Customers bolt their tooling to this turning plate on top of a pneumatic actuator. Heights are in mm above the actuator's mounting face.

- Tool side, at 54: eight M6 on a 43 circle, a 28 H9 register 6 deep, a 4 H9 pin slot on the same circle. Nothing may stand up into the register.
- Drive side: a hollow shaft whose top is at 38, with six M4 threads on an 18 circle. A 2.5 dowel at radius 9.5, midway between two threads, stands 3.3 out of it, 157.5° anticlockwise from the pin slot.
- Bearing: inner ring with 25 bore, top at 41.5, to be clamped by this part and to centre it.
- Fixed ring below: top at 43.5, bore 33.5.
- Opening on the axis: 8 or more.
- Loads: 3.7 N m of torque, 137 N down, 147 N sideways, 4 N m tilt.
- Diameter up to 62; low inertia; 40,000 a year.

Low inertia and threads for light tooling point to aluminium, 6061-T6, turned and anodised. The plate is 60 mm across with a rim 10 mm thick. Its underside is at 44, 0.5 mm clear of the fixed ring, and the M6 threads use the whole rim. They run right through, so a tool's screws may enter 10 mm at most: longer ones can strike the fixed ring and jam the table.

A 24.98 mm spigot enters the bearing and centres the table. A shoulder lands on the inner ring at 41.5, while the spigot's end stays 0.2 mm above the shaft, so the six screws clamp the ring. At 1 N m they give 7.5 kN, which holds about 12 N m by friction against the 3.7 N m needed.

The screw heads sit in a 26 mm well whose floor is at 43.5. Their tops reach 47.5, below the register's floor at 48.

The rim, face and register are turned in one chucking, so that the tool runs true with the outside. The dowel hole is a slip fit and sets the slot's angle.

CAD program (OpenSCAD, mm):

```openscad
// Table.

$fn = 192;
eps = 0.01;

EDGE = 0.8;
LEAD_IN = 0.5;
BREAK = 0.3;
SLOT_W = 4;  // H9, for an ISO 2338 pin
SLOT_L = 6;
SLOT_DEPTH = 4.5;
BODY_SLOT_ANGLE = 135;
M4_CLEAR = 4.5;
UPPER_BEARING = [25, 37, 7, 28.8];  // 6805
UPPER_BEARING_Z = 34.5;
UPPER_BEARING_TOP = UPPER_BEARING_Z + UPPER_BEARING[2];
CLAMP_GAP = 0.2;  // under the table's spigot, so that it still clamps an inner ring up to 0.12 narrow
PINION_TOP = 38;
SHOULDER_D = 28;
THROUGH_D = 9;
DOWEL_R = 9.5;
DOWEL_SLIP_D = 2.52;
MID_SWING = -22.5;  // at mid swing the table's pin slot stands at this angle and the dowel at BODY_SLOT_ANGLE, so they are 157.5 degrees apart
TABLE_D = 60;
TABLE_T = 10;
TABLE_TOP = 54;
RECESS_D = 28;  // H9 tool register
TABLE_RECESS_DEPTH = 6;
RECESS_CHAMFER = 1;
WELL_D = 26;
WELL_Z = 43.5;
HUB_D = 32;
HUB_CLEAR = 0.5;
SPIGOT_D = 24.98;
TABLE_FOOT = PINION_TOP + CLAMP_GAP;
TOOL_PCD = 43;
TOOL_THREAD = 6;
TOOL_HOLES = 8;
TABLE_SCREW_PCD = 18;
TABLE_SCREWS = 6;
TABLE_SCREW_ANGLE = 7.5;

rim = TABLE_D / 2;
under = TABLE_TOP - TABLE_T;
ledge = TABLE_TOP - TABLE_RECESS_DEPTH;
spigot = SPIGOT_D / 2;

module polar(r, angle) {
    rotate([0, 0, angle]) translate([r, 0, 0]) children();
}

module bolt_circle(d, count, start) {
    for (k = [0 : count - 1])
        polar(d / 2, start + 360 * k / count) children();
}

// A 45 degree chamfer at the mouth of a hole, which opens at z = 0.
module mouth(d) {
    translate([0, 0, -BREAK])
        cylinder(h = BREAK + eps, r1 = d / 2, r2 = d / 2 + BREAK + eps);
}

module tool_hole() {
    translate([0, 0, -TABLE_T - eps])
        cylinder(h = TABLE_T + 2 * eps, d = TOOL_THREAD);
    mouth(TOOL_THREAD);
}

module slot_ends() {
    for (side = [-1, 1])
        translate([side * (SLOT_L - SLOT_W) / 2, 0, 0]) children();
}

module pin_slot() {
    hull() slot_ends()
        translate([0, 0, -SLOT_DEPTH])
            cylinder(h = SLOT_DEPTH + eps, d = SLOT_W);
    hull() slot_ends() mouth(SLOT_W);
}

module hub_hole(d) {
    translate([0, 0, TABLE_FOOT - 1])
        cylinder(h = WELL_Z - TABLE_FOOT + 2, d = d);
}

module turned_table() {
    rotate_extrude() polygon([
        [THROUGH_D / 2, TABLE_FOOT],
        [spigot - BREAK, TABLE_FOOT],
        [spigot, TABLE_FOOT + BREAK],
        [spigot, UPPER_BEARING_TOP],
        [SHOULDER_D / 2, UPPER_BEARING_TOP],
        [SHOULDER_D / 2, UPPER_BEARING_TOP + HUB_CLEAR],
        [HUB_D / 2, UPPER_BEARING_TOP + HUB_CLEAR],
        [HUB_D / 2, under],
        [rim - LEAD_IN, under],
        [rim, under + LEAD_IN],
        [rim, TABLE_TOP - EDGE],
        [rim - EDGE, TABLE_TOP],
        [RECESS_D / 2 + RECESS_CHAMFER, TABLE_TOP],
        [RECESS_D / 2, TABLE_TOP - RECESS_CHAMFER],
        [RECESS_D / 2, ledge],
        [WELL_D / 2 + BREAK, ledge],
        [WELL_D / 2, ledge - BREAK],
        [WELL_D / 2, WELL_Z],
        [THROUGH_D / 2 + BREAK, WELL_Z],
        [THROUGH_D / 2, WELL_Z - BREAK]
    ]);
}

difference() {
    turned_table();
    translate([0, 0, TABLE_TOP]) {
        bolt_circle(TOOL_PCD, TOOL_HOLES, 180 / TOOL_HOLES) tool_hole();
        polar(TOOL_PCD / 2, 0) pin_slot();
    }
    bolt_circle(TABLE_SCREW_PCD, TABLE_SCREWS, TABLE_SCREW_ANGLE) hub_hole(M4_CLEAR);
    polar(DOWEL_R, BODY_SLOT_ANGLE - MID_SWING) hub_hole(DOWEL_SLIP_D);
}
```
